This is the rear end of a plug-in stylus pickup. It carries three electrical pins and sets the pickup's angle in the instrument. Datum: the barrel's axis at its rear end, z rearward, y up, mm.

- Barrel: 9.0 bore, ending at z 0.
- Inner frame: half-round, bonded in the barrel. It ends at z −2 and has a flat underside at y −0.4. The stylus is square to that flat.
- Pins: three, 1 mm diameter, 18 long, from z −7.5 to 10.5, at (−1.8, −1.7), (1.8, −1.7), (0, 0.9). The third enters a hole in the frame.
- Socket: 8.0 bore, 7.5 deep from z 0, where the barrel stops against it. Three spring contacts in its bottom grip the pins and hold the pickup; their flanges stand 0.3 proud of the bottom. A 2 mm key pin at z 3 stands 0.8 into the bore from above.

Users plug it in and out by hand, often with oily fingers. The pins' ends are soldered close by. We need 3,000 with the instruments each year.

The pickup must come out of assembly with its stylus upright, and the plug decides that through the key. So I locate it on the frame's flat, which is already square to the stylus. The front end is a spigot of 8.95 mm that fits the barrel. Its last 3 mm are cut away above y −0.4, which leaves a tongue to bond under the flat. The step also butts on the frame's end.

The rear part is 7.97 mm in diameter and slides into the socket with 0.03 mm of play. It is 7 mm long, so 0.5 mm stays free at the bottom and 0.2 mm at the contacts' flanges, and a 0.6 mm chamfer starts it. The keyway is 2.1 mm wide and 1 mm deep, open at the rear, and clears the key on all sides.

Phenolic laminate insulates the pins and stands the soldering. It is turned from rod, then milled for step and keyway. The pin holes are 1.05 mm, for bonding.

CAD program (build123d, mm):

```python
"""Plug."""

from build123d import *

TIP_X = -85
NOSE_L = 22
BARREL_L = 51
BARREL_D = 10
BARREL_WALL = 0.5
BARREL_Z = 5.6
BARREL_X = TIP_X + NOSE_L
PLUG_X, PLUG_D, PLUG_L, PLUG_SPIGOT_L, TONGUE_L, LEAD_IN = BARREL_X + BARREL_L, 8, 7, 2, 3, 0.6
KEYWAY_END = -9.5
KEYWAY_W = 2.1
KEYWAY_H = 1
GLUE = 0.05  # play of a bonded seat
SPIGOT_D = BARREL_D - 2 * BARREL_WALL - GLUE
SPINE_Z = 5.2
PIN_D = 1
PINS = [(-1.8, -1.7), (1.8, -1.7), (0, 0.9)]
CUT = Mode.SUBTRACT


def turned(*points):
    """A solid of revolution about z, from its (r, z) outline."""
    with BuildPart() as part:
        with BuildSketch(Plane.XZ):
            Polygon(*points, align=None)
        revolve(axis=Axis.Z)
    return part.part


def plug_outline():
    r, end = (PLUG_D - 0.03) / 2, -PLUG_SPIGOT_L - TONGUE_L  # slides into the socket, whose contacts hold it
    return [(0, end), (SPIGOT_D / 2, end), (SPIGOT_D / 2, 0), (r, 0), (r, PLUG_L - LEAD_IN), (r - LEAD_IN, PLUG_L), (0, PLUG_L)]


with BuildPart() as plug:
    add(turned(*plug_outline()))
    with Locations((0, SPINE_Z - BARREL_Z, -PLUG_SPIGOT_L)):  # this step seats on the frame's end and flat, square to the stylus
        Box(BARREL_D, BARREL_D, TONGUE_L, align=(Align.CENTER, Align.MIN, Align.MAX), mode=CUT)
    with BuildSketch(Plane.XZ.offset(-PLUG_D / 2)):
        SlotCenterPoint((0, PLUG_L), (0, KEYWAY_END - PLUG_X), KEYWAY_W)
    extrude(amount=KEYWAY_H, mode=CUT)
    with Locations(*PINS):
        Hole((PIN_D + GLUE) / 2)

result = plug.part
```
